The left grip of a toy's hand controller stands fixed on a base and houses a finger-operated water cylinder. 60,000 a year.

Datum: the axis of the base's two facing 5 mm holes, midway between them; b back, u up.

- Holes: 4 mm deep, in faces at b ±7.2. Between them the base's slot is 8.4 mm wide; its roof is at u 5.3 and the floor under it at u −3.5.
- Cylinder: its axis passes (0, 86.8) and rises 8° forward. The barrel, 13 mm across, runs to 30 mm ahead of that point. Its 7 mm rear stub ends 5.5 behind and pushes back with 35 N.
- A 16 mm square collar sits 26.7 to 34 ahead, and a 7.08 × 1.68 mm press tab on its outer side, centred 31 ahead, reaches 10.4 from the axis; a 7.6 × 6.8 mm plunger slides on beyond it.
- The hose leaves downward, 2 mm behind the point. Its collar is 7.2 mm across, with a lug that reaches 7.6 ahead of the point.
- On the side that faces the other grip, covers with 2 mm pegs close a strip along the front, the rear of the head and the nose. The hose comes out through the rest, which stays open. A sight tab needs a 3 mm peg.
- A child's hand may shove the grip sideways with 30 N.

The cylinder arrives assembled, with collar and plunger, so it has to go in from the side. That makes the grip a one-sided shell, open toward the covers, and one pull can mould it in ABS. The body's walls are about 1.6 mm and its outer flank 1.9; the head has 2 to 2.5 round the collar and 3.6 round the plunger.

Inside, a half-round cradle of 13.2 mm holds the barrel, a pocket takes the collar and a 7 × 1.6 mm slot grips its tab, and a block behind the stub carries the 35 N. A channel leads the hose down. Bosses with 2 mm holes take the covers' pegs.

The shove is the hard case, because all of it passes through a narrow foot in the base's slot. Two 1.2 mm ribs run from the foot's ends up to the first cross rib and spread the load into the shell. I estimate 32 MPa there, which leaves little margin and has to be tested.

Studs with crush ribs press into both base holes, so the grip doesn't rattle. The draft leaves up to 0.15 mm between its heel and the roof on both sides of the slot, so a shove can tip it by 1.1° inward or 1.6° outward before the roof stops it. That is 4 mm of play at the cylinder, so the grip doesn't stand fixed yet. The base's roof must change: from u 5.3 at the slot's middle it has to rise by 1.1° inward and 1.6° outward, so that the heel lies flat on it. The base's mould opens along b, which leaves these slopes free.

The part in FreeCAD (millimetres):

```python
"""Left grip. x is back and y is up; the origin lies 4.8 mm above the datum, so u = y + 4.8.
+z is the grip's outer side, and the shell is open toward -z.
What stands on "head" is measured from the cylinder's point (0, 86.8), along and across its axis."""

import math
import FreeCAD as App
import Part
from FreeCAD import Vector

DRAFT = 0.8
WALL = 1.5
PLAY = 0.2  # off a running shaft
EASE, CRUSH = 0.05, 0.2  # a peg's shank is under its hole, and its four crush ribs are over it
LAND, TIGHT_SMALL, TIGHT_LARGE = 1, 0.04, 0.05  # only a short land at its root is over the hole all round; a thumb presses a peg home with about 45 N
SLOT_RUN = 0.2  # a peg's room each way along a slot
LEAD_IN, SEAT = 0.35, 2.3
PEG, SMALL_PEG, PEG_LENGTH = 3, 2, 3.3  # pegs and their holes
GRIP_STUD, GRIP_FOOT = 5, 7
LEFT_HEEL, LEFT_STUD = 0.5, -4.8
GRIP_INNER, GRIP_OUTER = 8, 10.5
GRIP_RIBS, GRIP_RIB_EDGE = (30, 50), 3
HEEL_RIB = (5.4, 6.6)  # the faces of a rib from each end of the fixed grip's foot up to the first cross rib
GRIP_HEAD, HEAD_TILT = 82, 8
STRIP_PEGS = [(-17, 17), (-23.4, 64)]
CAP_PEGS, KEEPER_PEGS = [(11.2, 2.5), (11.2, -16)], [(-48, 5.8), (-48, -5.8)]
NOSE_INNER, SIGHT = 5, (-32, 13.6)
MASTER_OD = 13
MASTER_MOUTH = 30
MASTER_STUB = -5.5
COLLAR_HALF = 8
PLUNGER_HALF = (3.8, 3.4)


def shank(size, root, mouth, end):
    """The profile of a peg in a hole of this size: tight as far as a land past the hole's mouth, and eased from there on."""
    tight = size + (TIGHT_SMALL if size <= PEG else TIGHT_LARGE)
    return [(root, tight), (mouth + LAND, tight), (mouth + LAND + 0.1, size - EASE), (end, size - EASE)]


def polar(radius, angle, centre=(0, 0)):
    return (centre[0] + radius * math.cos(math.radians(angle)), centre[1] + radius * math.sin(math.radians(angle)))


def heading(a, b):
    return math.degrees(math.atan2(b[1] - a[1], b[0] - a[0]))


def at(x, y, angle=0):
    """A placement at (x, y), turned about z."""
    return App.Placement(Vector(x, y, 0), App.Rotation(Vector(0, 0, 1), angle))


SLOPE = math.tan(math.radians(DRAFT))
HERE = App.Placement()
SIDE = App.Placement(Vector(0, 0, 0), App.Rotation(Vector(1, 1, 1), 120))  # x to y, y to z, z to x
GRIP_HEAD_PLACE = at(0, GRIP_HEAD, -HEAD_TILT)


def closed(arcs):
    edges = []
    for arc, after in zip(arcs, arcs[1:] + arcs[:1]):
        if len(arc) == 3:
            edges.append(Part.Arc(*arc).toShape())
        edges.append(Part.makeLine(arc[-1], after[0]))
    return Part.Wire(edges)


def anticlockwise(points):
    area = sum(a[0] * b[1] - a[1] * b[0] for a, b in zip(points, points[1:] + points[:1]))
    return points if area >= 0 else points[::-1]


def poly(corners):
    """A polygon through corners (x, y) or (x, y, radius)."""
    corners = anticlockwise(list(corners))
    points = [Vector(c[0], c[1], 0) for c in corners]
    ways = [(b - a).normalize() for a, b in zip(points, points[1:] + points[:1])]

    def wire(inset):
        moved = []
        for k, point in enumerate(points):
            a, b = (Vector(-way.y, way.x, 0) for way in (ways[k - 1], ways[k]))
            moved.append(point + (a + b) * (inset / (1 + a.dot(b))))
        arcs = []
        for k, (corner, point) in enumerate(zip(corners, moved)):
            if len(corner) < 3 or not corner[2]:
                arcs.append([point])
                continue
            a, b = ways[k - 1], ways[k]
            turn = math.atan2(a.cross(b).z, a.dot(b))
            radius = max(corner[2] - inset * math.copysign(1, turn), 0.15)
            room = 0.49 * min((point - moved[k - 1]).Length, (moved[(k + 1) % len(moved)] - point).Length)
            run = min(radius * math.tan(abs(turn) / 2), room)
            arcs.append([point - a * run, point + (b - a).normalize() * (run * math.tan(abs(turn) / 4)), point + b * run])
        return closed(arcs)
    return wire


def rect(x0, y0, x1, y1, radius=0.0):
    return poly([(x0, y0, radius), (x1, y0, radius), (x1, y1, radius), (x0, y1, radius)])


def disc(centre, diameter):
    return lambda inset: Part.Wire([Part.makeCircle(diameter / 2 - inset, Vector(centre[0], centre[1], 0))])


def belt(*circles):
    """The outline that a belt takes round circles (x, y, radius)."""
    circles = list(circles)
    normals = [heading(a, b) - math.degrees(math.acos((a[2] - b[2]) / math.dist(a[:2], b[:2]))) for a, b in zip(circles, circles[1:] + circles[:1])]

    def wire(inset):
        arcs = []
        for k, (x, y, radius) in enumerate(circles):
            sweep = (normals[k] - normals[k - 1]) % 360
            arcs.append([Vector(*polar(radius - inset, normals[k - 1] + sweep * part, (x, y)), 0) for part in (0, 0.5, 1)])
        return closed(arcs)
    return wire


def lofted(levels, on=HERE):
    """A solid through levels (z, outline, inset)."""
    wires = [outline(inset).translated(Vector(0, 0, z)) for z, outline, inset in levels]
    return Part.makeLoft(wires, True, True).transformed(on.toMatrix())


def listed(things):
    return things if isinstance(things, list) else [things]


def pad(outlines, z0, z1, edge=0.0, on=HERE, root=None):
    """A drafted extrusion, widest at the parting if it crosses it and else at z0; edge chamfers its free ends."""
    root = (0 if z0 * z1 < 0 else z0) if root is None else root
    steps = [(root, 0)]
    for z in {z0, z1} - {root}:
        run = abs(z - root)
        steps += [(z - math.copysign(edge, z - root), SLOPE * (run - edge)), (z, SLOPE * run + edge)] if 0 < edge < run else [(z, SLOPE * run)]
    return [lofted([(z, outline, inset) for z, inset in sorted(steps)], on) for outline in listed(outlines)]


def pocket(outlines, mouth, floor, on=HERE):
    return pad(outlines, mouth, floor, on=on, root=mouth)


def window(outlines, z0, z1, waist=0.0, on=HERE):
    """A cut right through, narrowest at the waist, where the mould's halves meet."""
    return [lofted([(z, outline, -SLOPE * abs(z - waist)) for z in sorted({z0, waist, z1})], on) for outline in listed(outlines)]


def revolved(profile):
    """A solid about the x axis through (x, diameter)."""
    points = [(profile[0][0], 0), *((x, d / 2) for x, d in profile if d), (profile[-1][0], 0)]
    points = [Vector(x, y, 0) for x, y in points]
    face = Part.Face(Part.makePolygon(points + points[:1]))
    return face.revolve(Vector(0, 0, 0), Vector(1, 0, 0), 360)


def ribs(size, start, end):
    """Four crush ribs along x for a hole of this size, ramped at the end that enters first."""
    tip = (size + CRUSH) / 2
    section = poly([polar(tip, 90 * k) for k in range(4)])
    return lofted([(start, section, 0), (end - math.copysign(0.6, end - start), section, 0), (end, section, CRUSH)], SIDE)


def peg(size, length, start=0.0, on=HERE):
    shapes = [revolved([*shank(size, start, 0, length - LEAD_IN), (length, size - 2 * LEAD_IN)]), ribs(size, start, length - LEAD_IN - 0.05)]
    return [shape.transformed(on.toMatrix()) for shape in shapes]


def holes(places, mouth, floor, size, on=HERE, datum=None):
    """Holes with a lead-in and a straight seat; beyond the seat they narrow by the draft.
    Only the datum's hole is round: the others are slots that point at it, so that the two mouldings may shrink unlike."""
    beyond = floor - mouth - LEAD_IN - SEAT
    profile = [(mouth, size + LEAD_IN), (mouth + LEAD_IN, size), (floor - beyond, size), (floor, size - 2 * SLOPE * beyond)]
    oblong = [(z, belt((-SLOT_RUN, 0, width / 2), (SLOT_RUN, 0, width / 2)), 0) for z, width in profile]
    upright = App.Placement(Vector(0, 0, 0), App.Rotation(Vector(0, 1, 0), -90))
    shapes = []
    for place in places:
        if datum in (None, place):
            shapes.append(revolved(profile).transformed((on * at(*place) * upright).toMatrix()))
        else:
            shapes.append(lofted(oblong, on * at(*place, heading(datum, place))))
    return shapes


heel, stud = LEFT_HEEL, LEFT_STUD
stud_end = GRIP_FOOT + PLAY + PEG_LENGTH
studs = shank(GRIP_STUD, 0, GRIP_FOOT + PLAY, stud_end)
head, inner = GRIP_HEAD_PLACE, -GRIP_INNER
rim = poly([(21, heel, 2), (20.5, 31, 10), (15.5, 47, 10), (15.5, 73, 1), (-29, 73, 1), (-26.5, 42, 30), (-20, heel, 2)])
flank = poly([(17.5, heel + 2, 2), (17, 31, 10), (12.5, 47, 10), (12.5, 70, 1), (-21, 68.5, 1), (-12, 40, 30), (-9, heel + 2, 2)])
hump = poly([(15.6, -24, 1), (15.6, 8.4, 4), (-2.4, 8.4, 1), (-2.4, -14, 2), (6, -24, 2)])

part = lofted([(inner, rim, 0.15), (0, rim, 0), (5.5, rim, 0.15), (GRIP_OUTER, flank, 0)])
for shapes in (
    pad(hump, inner, GRIP_OUTER + 1.2, 0, head),
    pad(rect(-27, -14, -19.2, -9.4, 0.6), inner + 0.3, 5, on=head),
    pad(rect(-20, 7, 2, 9.7), inner + 3, 4.5, on=head),
    pad([disc((x, 9.5), 2.8) for x in (-5.5, -9.5, -13.5)], inner + 3.5, 3, on=head),
    [lofted([(z, rect(-42, -10.4, -19, 10.4, 1.5), inset) for z, inset in ((inner, 0.12), (0, 0), (GRIP_OUTER - 2, 0.12), (GRIP_OUTER, 2))], head)],
    [lofted([(z, rect(-54, -7.8, -38, 7.8, 1), inset) for z, inset in ((-NOSE_INNER, 0.08), (0, 0), (5.5, 0.08), (7.4, 1.8))], head)],
    pad([rect(x, 7, x + 1.4, 9.4, 0.4) for x in (-52, -46.5)], -3.5, 3, on=head),  # ribs on the nose
    pad(rect(SIGHT[0] - 3, 10, SIGHT[0], SIGHT[1] + 2.4, 0.8), -2.6, 2.6, 0.4, head),
    peg(PEG, 2.6, -0.6, head * at(*SIGHT)),
    pad(rect(-GRIP_FOOT, stud - 3.3, GRIP_FOOT, heel + 1, 1), -4, 4, edge=0.6),
    [revolved([(-stud_end - 0.5, GRIP_STUD - 1), *((-x, d) for x, d in studs[:0:-1]), *studs[1:], (stud_end + 0.5, GRIP_STUD - 1)]).translated(Vector(0, stud, 0))],
    [ribs(GRIP_STUD, side * (GRIP_FOOT - 1), side * (stud_end - 0.1)).translated(Vector(0, stud, 0)) for side in (1, -1)],
):
    part = part.fuse(shapes).removeSplitter()

part = part.cut(pocket([rect(side * 0.8, stud - 2, side * 5.4, stud + 4.4, 0.6) for side in (1, -1)], -4, 2))

# the hollow of the shell, less the ribs and bosses that stand in it
hollow = lofted([(inner, rim, WALL + 0.1), (4.8, rim, WALL + 0.35), (GRIP_OUTER - 1.9, flank, 0.8)])
for shapes in (
    [lofted([(inner, hump, WALL + 0.1), (GRIP_OUTER - 1, hump, WALL + 0.4)], head)],
    pad(rect(-40.4, -COLLAR_HALF - 0.4, -20.6, COLLAR_HALF + 0.4, 0.6), inner, COLLAR_HALF, on=head, root=inner),
):
    hollow = hollow.fuse(shapes).removeSplitter()
levels = [(inner + 2, heel + 1), (GRIP_RIB_EDGE + 1, GRIP_RIBS[0]), (GRIP_OUTER, GRIP_RIBS[0])]
for shapes in (
    window([rect(-32, y - 0.5, 30, y + 0.5) for y in GRIP_RIBS], GRIP_RIB_EDGE, 12, waist=GRIP_RIB_EDGE),  # ribs
    window([rect(x - 7, y - 2.2, x + 2.2, y + 2.2, 1) for x, y in STRIP_PEGS], inner, 12, waist=inner),
    window([rect(x - 2.2, y - 2.2, x + 6, y + 2.2, 1) for x, y in CAP_PEGS], inner, 12, inner, head),
    window(rect(-MASTER_STUB, -3, 10, 3), -2, 12, -2, head),  # takes the barrel's thrust
    [lofted([(z, rect(side * HEEL_RIB[0], heel, side * HEEL_RIB[1], top), -SLOPE * (z - inner)) for z, top in levels]) for side in (1, -1)],
):
    hollow = hollow.cut(shapes)
part = part.cut(hollow.removeSplitter().Solids)

bore = MASTER_OD + 0.2
cone = SLOPE * bore / 2  # the bore's end faces are coned by the draft
for shapes in (
    pocket(poly([(23, 42), (23, 62), (10.5, 62), (10.5, 38)]), inner, -1),  # room for the ball of the thumb
    pocket(rect(-55, -PLUNGER_HALF[0] - 0.4, -39, PLUNGER_HALF[0] + 0.4), inner, PLUNGER_HALF[1] + 0.3, head),
    pocket(rect(-22, -MASTER_OD / 2 - 0.25, 1, MASTER_OD / 2 + 0.25), inner, 0, head),
    [revolved([(-22, 0), (-22 + cone, bore), (1 - cone, bore), (1, 0)]).transformed(head.toMatrix())],
    pocket(rect(-9, -17.5, 4.4, -3.6), inner, 5.6, head),
    pocket(rect(4, -17.5, 7, -6), inner, 4, head),  # the way of the nozzle and its tube
    [Part.makeBox(1.6, 7, GRIP_OUTER + 1 - COLLAR_HALF, Vector(-MASTER_MOUTH - 1.8, -3.5, COLLAR_HALF)).transformed(head.toMatrix())],
    # finger grooves and marks in the flank
    pocket([belt((-7, y, 0.55), (15.6, y + 9, 0.55)) for y in (11, 20, 29)], GRIP_OUTER, GRIP_OUTER - 0.5),
    pocket(belt((-5, 44, 0.8), (-6.2, 48, 0.8)), GRIP_OUTER, GRIP_OUTER - 0.5),
    window([poly([(x - 1, y - 0.9), (x + 0.5, y), (x - 1, y + 0.9)]) for x, y in ((-23, 22), (-27.3, 52))], inner, 6),
    holes(STRIP_PEGS, inner, 3, SMALL_PEG, datum=STRIP_PEGS[1]),
    holes(CAP_PEGS, inner, 5, SMALL_PEG, head),
    holes(KEEPER_PEGS, -NOSE_INNER, 2, SMALL_PEG, head),
):
    part = part.cut(shapes)

result = part.removeSplitter()
Part.show(result)
```
